The fork carriage of a pallet truck is lifted by one cylinder in the middle, and its two upright ribs stand far apart. This beam joins them and takes the cylinder's thrust.

From the truck's centre line, the ribs' inner faces are 252 mm out on each side. The cylinder pushes up through two lugs under the beam, 17 mm left and right of the centre, with 10 kN each at relief pressure. In front, the beam lies against an 8 mm carriage plate. The housing's wall is 86 mm behind that plate, and at least 25 mm must stay open for fingers. Above the beam's underside there are 75 mm of room. A 6 mm camera cable must pass down through it, 125 mm left of the centre, in a grommet for a 25 mm hole. The carriage is painted as a whole. 300 a year.

Each half of the thrust acts 235 mm from its rib, so the middle sees 10 kN × 235 mm = 2.35 kN·m. The room behind the carriage plate is 61 mm, so I choose a 60 × 60 × 5 mm box section in S355. It has about 17,000 mm³, which gives some 140 MPa without counting the plate it lies against. A closed section also resists the twist from any load off its middle.

It is sawn to 504 mm and fits between the ribs, so the ends need no shaping.

The cable gets a 25 mm hole through top and bottom. At 125 mm from the centre the moment has fallen to 1.27 kN·m, and the pierced section still has about 10,500 mm³. That is some 120 MPa, less than in the middle. The same holes vent the beam, whose ends are closed by the ribs, during welding and coating.

The model, in FreeCAD:

```python
"""Carriage beam."""

import FreeCAD as App
import Part
from FreeCAD import Vector

DUCT = 25
FACE, FACE_T, FRAME_T = -96, 2, 8  # the carriage's face, towards the pallet
FRAME_BACK = FACE + FACE_T + FRAME_T
RIM_BACK = -26
RIB_X = 252
BEAM_HOLE_X = -125  # vents the beam, and passes the camera's cable
CARRIAGE_BEAM = (RIM_BACK - FRAME_BACK, 60, 5, DUCT)


def rounded_bar(deep, high, radius, length):
    bar = Part.makeBox(length, deep, high, Vector(-length / 2, -deep / 2, -high / 2))
    long_edges = [e for e in bar.Edges if e.BoundBox.XLength > length / 2]
    return bar.makeFillet(radius, long_edges)


def box_beam(deep, high, wall, vent, length):
    beam = rounded_bar(deep, high, 2 * wall, length)
    beam = beam.cut(rounded_bar(deep - 2 * wall, high - 2 * wall, wall, length))
    if vent:
        beam = beam.cut(Part.makeCylinder(vent / 2, 2 * high, Vector(BEAM_HOLE_X, 0, -high)))
    return beam


result = box_beam(*CARRIAGE_BEAM, 2 * RIB_X)
Part.show(result)
```
